- Reduction gear, used at two places in a small wheel drive. It runs loose on a 2 mm steel axle.
- Each place takes in motion from a 10-tooth pinion (shift +0.35) and passes it on to a 38-tooth wheel (shift −0.35), both 12.0 mm away: module 0.5, 20°.
- Datum: own axle, z 0 at the input end. The input pinion covers z 0 to 1.5. The output wheel lies at z 4.0 to 5.5 in one place and 2.0 to 3.8 in the other.
- Thrust faces at z −0.1 and 5.6. The first is a steel ring, 3 mm outside and 2.2 mm inside.
- The frame's floor is 12.2 mm below the axle.
- Up to 842 rpm; 10.4 N on the output teeth when stalled.
- 4,000 a year as running gears, and 8,000 more as blanks for fixed bearings.

With 12,000 wanted a year, one moulding that serves every place is worth its tool. Acetal runs well on a steel axle with little grease, and both tooth rings form in one shot.

The input ring has 38 teeth, 19.6 mm across and 1.5 mm wide. The output ring has 10 teeth, 6.2 mm across. Shifts of −0.35 and +0.35 thicken the small teeth at the root and cancel out, so the centres stay at 0.5 × 24 = 12.0 mm.

The gear is 5.5 mm long, which leaves 0.1 mm of play at each thrust face. The small ring runs to the end, because one output wheel lies right there.

The bore is 2.05 mm, 0.05 mm loose, and leaves 1.0 mm of wall under the small teeth. Its mouth at the input end has only a 0.1 mm chamfer, so that the narrow steel ring has a face to run on. The other end has 0.3 mm.

The part in FreeCAD (millimetres):

```python
"""Compound gear."""

from math import acos, cos, pi, radians, sin, tan

import FreeCAD as App
import Part
from FreeCAD import Vector

MODULE = 0.5
PRESSURE_ANGLE = 20
TOOTH_THINNING = 0.04
WHEEL = (38, -0.35, 19.6, 17.4)
PINION = (10, 0.35, 6.2, 4.1)  # contact ratio 1.33, and 1.13 when the bores' play has opened the mesh
WHEEL_WIDTH = 1.5
COMPOUND_LENGTH = 5.5
LOOSE_BORE = 2.05
LEAD_IN = 0.3
THRUST_EDGE = 0.1  # the mouth of a bore whose face runs on a steel spacer


def polar(radius, angle):
    return Vector(radius * cos(angle), radius * sin(angle), 0)


def spline(points):
    curve = Part.BSplineCurve()
    curve.interpolate(points)
    return curve.toShape()


def gear_outline(teeth, shift, tip_d, root_d, phase=0):
    """Involute teeth with round roots. Phase 0 puts a tooth on +x, 0.5 a gap."""
    pressure = radians(PRESSURE_ANGLE)
    base = MODULE * teeth / 2 * cos(pressure)
    root = root_d / 2
    foot = max(base, root + 0.25 * MODULE)
    pitch = 2 * pi / teeth

    def half(radius):
        roll = acos(min(1, base / radius))
        return (pi / 2 + 2 * shift * tan(pressure) - TOOTH_THINNING / MODULE) / teeth + tan(pressure) - pressure - tan(roll) + roll

    radii = [foot + (tip_d / 2 - foot) * k / 4 for k in range(5)]
    edges = []
    for k in range(teeth):
        middle = (k + phase) * pitch
        rise = [polar(r, middle - half(r)) for r in radii]
        fall = [polar(r, middle + half(r)) for r in reversed(radii)]
        edges.append(spline(rise))
        edges.append(Part.Arc(rise[-1], polar(tip_d / 2, middle), fall[0]).toShape())
        edges.append(spline(fall))
        edges.append(Part.Arc(fall[-1], polar(root, middle + pitch / 2), polar(foot, middle + pitch - half(foot))).toShape())
    return Part.Face(Part.Wire(edges))


def bore(d, start, end, start_edge=LEAD_IN, end_edge=LEAD_IN):
    """The room of a bore along z, with a chamfer at both mouths."""
    r = d / 2
    start_mouth = Part.makeCone(r + start_edge, r, start_edge, Vector(0, 0, start))
    middle = Part.makeCylinder(r, end - end_edge - start - start_edge, Vector(0, 0, start + start_edge))
    end_mouth = Part.makeCone(r, r + end_edge, end_edge, Vector(0, 0, end - end_edge))
    return middle.multiFuse([start_mouth, end_mouth]).removeSplitter()


wheel = gear_outline(*WHEEL, phase=0.5).extrude(Vector(0, 0, WHEEL_WIDTH))
pinion = gear_outline(*PINION).extrude(Vector(0, 0, COMPOUND_LENGTH))
gear = wheel.fuse(pinion).removeSplitter()
gear = gear.cut(bore(LOOSE_BORE, 0, COMPOUND_LENGTH, start_edge=THRUST_EDGE))

result = gear
Part.show(result)
```
